- Carries one free-running wheel under a pool cleaner; three per cleaner, 150,000 a year.
- Wheel: 32 mm across, 16 wide at the tread and 16.4 at the hub, turning on an end-knurled steel pin 4 x 22 that must not turn or creep out.
- The axle lies 24 mm below the flat roof of a pocket in the hull. The pocket is 34 mm long in the direction of travel and 23.4 wide at its roof.
- In the middle of the roof is a hole through 10 mm of plastic: 12.5 x 7.5 at the bottom, 12.3 x 7.3 at the top, long side along travel. Above it is free space.
- Worst load: set down on the poolside full of water, 40 N on one wheel.
- Sand, chlorinated water, sun.
- Fitted from below on the line.

The load pushes the fork up against the roof, so the fastening only has to stop it from falling out. Two snap legs moulded on the plate do that without a screw. They pass through the hole and catch on its upper edge.

Each leg is 1.6 thick, 7 wide and 10 long. Its barb must bend in by 0.65 to pass, a strain of 1.5 x 1.6 x 0.65 / 10² = 1.6 %, which ASA takes for a single assembly. ASA also stands sun and hardly swells in water, so the fits last.

The cheeks are 2.5 thick at the axle and leave about 0.3 each side of the hub, enough for fine sand. Their holes are 3.9 and grip the 4 mm pin. At 40 N the pin bears on them with 40 / (2 x 2.5 x 4) = 2 MPa. A window in the plate under each barb lets the mould form it without a slide.

The model, in CadQuery:

```python
"""Wheel fork, drawn the way up it is fitted. z = 0 is the ground under the wheel, and the pocket's roof is at z = 40; x runs along travel."""

import cadquery as cq

WHEEL_D = 32
AXLE = (4, 22)
FORK_GAP, FORK_CHEEK, FORK_PLATE, POCKET_ROOF = 17, 2.5, 2.6, 40
LEG_SPAN, LEG_W, LEG_T, LEG_L, LEG_LEAN, BARB = 12, 7, 1.6, 10, 0.55, 0.7  # snap legs


def fork_body(top):
    """A plate and two cheeks."""
    axle, under, out = WHEEL_D / 2, top - FORK_PLATE, FORK_GAP / 2 + FORK_CHEEK
    body = (
        cq.Workplane("XZ")
        .moveTo(-5.5, axle - 1)
        .lineTo(-10, under)
        .lineTo(-10.1, top)
        .lineTo(10.1, top)
        .lineTo(10, under)
        .lineTo(5.5, axle - 1)
        .threePointArc((0, axle - 5.6), (-5.5, axle - 1))
        .close()
        .extrude(out + 1, both=True)
    )
    envelope = cq.Workplane("XY", origin=(0, 0, top)).rect(40, 2 * out + 0.4).extrude(5 - top, taper=0.55)
    gap = cq.Workplane("XY", origin=(0, 0, 5)).rect(40, FORK_GAP + 0.15).extrude(under - 5, taper=0.55)
    axle_hole = cq.Workplane("XZ", origin=(0, 0, axle)).circle(AXLE[0] / 2 - 0.05).extrude(15, both=True)
    return body.intersect(envelope).cut(gap).cut(axle_hole)


def barb_windows(root, plate):
    x0, x1 = LEG_SPAN / 2 - LEG_LEAN, LEG_SPAN / 2 + 1.6
    middle = (x0 + x1) / 2
    return (
        cq.Workplane("XY", origin=(0, 0, root))
        .pushPoints([(middle, 0), (-middle, 0)])
        .rect(x1 - x0, LEG_W + 1.2)
        .extrude(-plate)
    )


def snap_leg(root):
    """A leg with a barb that faces outward."""
    out, catch = LEG_SPAN / 2, root + LEG_L + 0.1
    leg = (
        cq.Workplane("XZ")
        .polyline([
            (out - LEG_T - LEG_LEAN, root),
            (out - LEG_LEAN, root),
            (out, catch),
            (out + BARB + 0.1, catch),
            (out + BARB + 0.1, catch + 0.6),
            (out - 0.5, catch + 3.4),
            (out - LEG_T + 0.1, catch + 3.4),
        ])
        .close()
        .extrude(LEG_W, both=True)
    )
    envelope = cq.Workplane("XY", origin=(0, 0, root)).rect(30, LEG_W).extrude(catch + 4 - root, taper=0.6)
    return leg.intersect(envelope)


def make_fork():
    leg = snap_leg(POCKET_ROOF)
    return (
        fork_body(POCKET_ROOF)
        .cut(barb_windows(POCKET_ROOF, FORK_PLATE))
        .union(leg)
        .union(leg.rotate((0, 0, 0), (0, 0, 1), 180))
    )


result = make_fork()
```
